On a hand-moved wafer stage, this arm carries a pinion's spindle and, 159 mm away, a handwheel's spindle; a belt under the arm joins them. With the pinion's axis as datum, x right and y back, the pinion runs in two stacked 5 x 11 x 5 mm bearings. The handwheel's bearings sit in an eccentric bush of 15.95 mm centred at x 157.5, y 21.3, with a hexagon flange 19 across flats and 2 thick; turning it tensions the belt, and then it must lock. The stage offers a pad with M3 screws at x 37 and 63, y 26. A thumb screw's 16 mm head stands at x 43, y 48. A hand may lean on the wheel with 20 N. Build 20 a year.

Both spindles need square bores in one piece, so the arm is milled from 6061 plate in two set-ups. Its 11 mm thickness is two 5 mm bearings on a 1 mm lip. The bearing bore is 11.05, which leaves play for retaining compound.

At the wheel's end the top is cut 2 mm lower over a 28 mm length. The bush's flange then lies flush and a spanner can turn it. The 16 mm bore goes through, and an M3 set screw from the arm's end locks the bush.

The arm is about 40 mm wide, so that pinion, pad screws and bush all fall inside a plain outline. Its rear edge at y 32 stays 8 mm from the thumb screw. Leaning on the wheel gives 20 x 94 / 680 = 3 MPa at the nearer screw. The screw heads sink 5.5 mm, out of the hand's way.

The part in build123d (millimetres):

```python
"""Right arm."""

import math
from build123d import *

def grid(us, vs):
    return [(u, v) for u in us for v in vs]


def polar(radius, angle, centre=(0, 0)):
    return (centre[0] + radius * math.cos(math.radians(angle)), centre[1] + radius * math.sin(math.radians(angle)))


def shifted(points, by):
    return [(u + by[0], v + by[1]) for u, v in points]


CLEAR = {3: 3.4, 4: 4.5, 5: 5.5, 6: 6.6, 8: 9}  # ISO 273 medium
SINK = {3: 6.2, 4: 7.8, 5: 9.2, 6: 10.8, 8: 14}  # counterbores
BEARING = {"685": (5, 6.9, 11, 5), "688": (8, 10.6, 16, 5), "608": (8, 12.5, 22, 7), "6900": (10, 13.8, 22, 6)}  # bore, inner ring, outside, width
LEAD_IN = 0.3
CENTRE = [(0, 0)]
LINK_T = 11
BEARING_LIP = 1
LEFT_SPAN = 109
RIGHT_SPAN = 159
RIGHT_ANGLE = 8
ECCENTRIC_D = 15.95
ECCENTRIC_THROW = 0.8
ECCENTRIC_FLANGE = 2
LEFT_ECCENTRIC, RIGHT_ECCENTRIC = shifted([(-LEFT_SPAN, 0), polar(RIGHT_SPAN, RIGHT_ANGLE)], (0, -ECCENTRIC_THROW))
ARM_END, ECCENTRIC_SET_Z = 14, 4.5  # a set screw in the arm's end locks the bush
RIGHT_ARM_HOLES = grid((37, 63), [26])
SIDES = {"+X": (1, 0, 0), "-X": (-1, 0, 0), "+Y": (0, 1, 0), "-Y": (0, -1, 0), "+Z": (0, 0, 1), "-Z": (0, 0, -1)}
HIGH = (Align.CENTER, Align.CENTER, Align.MAX)
CUT = Mode.SUBTRACT


def spots(side, level, points=CENTRE, frame=Pos()):
    """Places on the face that looks toward side, each with its z pointing out of that face. points: the other two coordinates."""
    k = "XYZ".index(side[1])
    return [frame * Plane((*p[:k], level, *p[k:]), x_dir=(0, 1, 0) if k == 0 else (1, 0, 0), z_dir=SIDES[side]).location for p in points]


def about(size, middle=0):
    return (middle - size / 2, middle + size / 2)


def block(xs, ys, zs, mode=Mode.ADD):
    with Locations((min(xs), min(ys), min(zs))):
        Box(abs(xs[1] - xs[0]), abs(ys[1] - ys[0]), abs(zs[1] - zs[0]), align=Align.MIN, mode=mode)


def drill(places, d, depth):
    with Locations(*places):
        Cylinder(d / 2, depth, align=HIGH, mode=CUT)


def counterbore(places, m, sink, depth):
    drill(places, CLEAR[m], depth)
    drill(places, SINK[m], sink)


def seat(places, d, depth):
    """An H7 bore with its lead-in."""
    drill(places, d, depth)
    with Locations(*places):
        Cone(d / 2, d / 2 + LEAD_IN, LEAD_IN, align=HIGH, mode=CUT)


def outline(corners, plane=Plane.XY):
    """A sketch through corners (u, v) or (u, v, radius)."""
    with BuildSketch(plane) as sketch:
        with BuildLine():
            Polyline(*[c[:2] for c in corners], close=True)
        make_face()
        for u, v, radius in [c for c in corners if len(c) == 3 and c[2]]:
            fillet(sketch.vertices().sort_by_distance((u, v, 0))[0], radius)
    return sketch.sketch


def bearing_pair(at=(0, 0)):
    seat(spots("+Z", LINK_T, [at]), BEARING["685"][2] + 0.05, LINK_T - BEARING_LIP)  # play for the retaining compound
    drill(spots("+Z", LINK_T, [at]), 9.5, LINK_T)


def eccentric_seat(at, side):
    (x, y), way = at, SIDES[side][0]
    block(about(2 * ARM_END, x), about(100, y), (LINK_T - ECCENTRIC_FLANGE, LINK_T), CUT)
    seat(spots("+Z", LINK_T - ECCENTRIC_FLANGE, [at]), round(ECCENTRIC_D), LINK_T)
    drill(spots(side, x + way * ARM_END, [(y, ECCENTRIC_SET_Z)]), 3, ARM_END)


end = RIGHT_ECCENTRIC[0] + ARM_END
with BuildPart() as part:
    extrude(outline([(-9, -9, 8), (end, -6, 10), (end, 32, 8), (-9, 32, 8)]), LINK_T)
    bearing_pair()
    eccentric_seat(RIGHT_ECCENTRIC, "+X")
    counterbore(spots("+Z", LINK_T, RIGHT_ARM_HOLES), 3, 5.5, LINK_T)

result = part.part
```
